Operators move suction cups along square bars to suit the sheet, without tools. Design the holder that carries one cup on its bar.

The bar is 50 x 50 mm tube with 6 mm outside corner radii. The cup's stem is vertical, threaded M24, and stands 65 mm to one side of the bar's centre. Two thin nuts, 36 mm across flats, grip your part from above and below, at the level of the bar's underside. A bought lever with an M6 stud, 12 mm long, does the locking and needs a thread on the side away from the cup. If half the cups are lost, each remaining one pulls down with 0.82 kN. Expect oil and dust. With 12 on each machine, we need 720 a year.

It should hang on the bar even when loose, so it is a hook: one strip of S235, 45 wide and 6 thick, laser-cut and folded three times. It goes over the top of the bar, down the side toward the cup and out as a foot that holds the stem.

Inside it is 51.5 mm wide. With 50.5 mm it would be too tight to slide on every bar: tube of this size may itself measure 50.5 mm, before any paint. The 12 mm stud still reaches the bar. The 6 mm bend radius matches the bar's corners. The short back leg has the M6 thread, 10 mm above the bar's mid-height, and the lever's stud presses on the bar. The thread is drilled and tapped after folding, as it is close to the bend. Some 3 N m by hand gives 3 N m / (0.2 × 6 mm) = 2.5 kN, which acts 18 mm below the middle of the top: 45 N m on 270 mm³ is 167 MPa, under the yield of 235 MPa. At mid-height it would act 28 mm below, and 70 N m and 259 MPa would bend the leg open.

The foot bends most at the front leg: 0.82 kN × 37 mm = 30 N m, on 45 × 6²/6 = 270 mm³, is 112 MPa, half the yield. The stem's hole is 25 mm. The nut is 41.6 mm across its corners, so 45 mm of width supports it, and it clears the bend by 7 mm.

The model, in CadQuery:

```python
"""Cup clamp."""

import cadquery as cq

BAR = 50
CUP_OFFSET = 65
CLAMP_T = 6
CLAMP_W = 45
CLAMP_PLAY = 1.5  # the bar's tube may measure 50.5, before paint
LEVER_Y = 10  # above the bar's middle, so that the lever doesn't bend the back leg open

INSIDE = BAR / 2
OUTSIDE = INSIDE + CLAMP_T
CUP_END = CUP_OFFSET + 26


def make_cup_clamp():
    """Hooks over its bar, slides along it, and is locked by a lever. Drawn with Y up, and the bar's centre line along Z."""
    back_in, back_out = -INSIDE - CLAMP_PLAY, -OUTSIDE - CLAMP_PLAY
    clamp = (
        cq.Workplane("XY")
        .polyline([
            (back_out, -18), (back_out, OUTSIDE), (OUTSIDE, OUTSIDE), (OUTSIDE, -INSIDE), (CUP_END, -INSIDE),
            (CUP_END, -OUTSIDE), (INSIDE, -OUTSIDE), (INSIDE, INSIDE), (back_in, INSIDE), (back_in, -18),
        ])
        .close()
        .extrude(CLAMP_W)
    )

    # each bend: its inside corner and its outside corner
    bends = [
        ((back_in, INSIDE), (back_out, OUTSIDE)),
        ((INSIDE, INSIDE), (OUTSIDE, OUTSIDE)),
        ((OUTSIDE, -INSIDE), (INSIDE, -OUTSIDE)),
    ]
    for inner, outer in bends:
        for (x, y), radius in ((inner, CLAMP_T), (outer, 2 * CLAMP_T)):
            corner = cq.selectors.NearestToPointSelector((x, y, CLAMP_W / 2))
            clamp = clamp.edges("|Z").edges(corner).fillet(radius)

    cup_hole = cq.Workplane("XZ", origin=(CUP_OFFSET, -INSIDE, CLAMP_W / 2)).circle(25 / 2).extrude(CLAMP_T)
    # M6, drilled and tapped after folding
    lever_hole = cq.Workplane("YZ", origin=(back_in, LEVER_Y, CLAMP_W / 2)).circle(6 / 2).extrude(-CLAMP_T)
    return clamp.cut(cup_hole).cut(lever_hole)


result = make_cup_clamp()
```
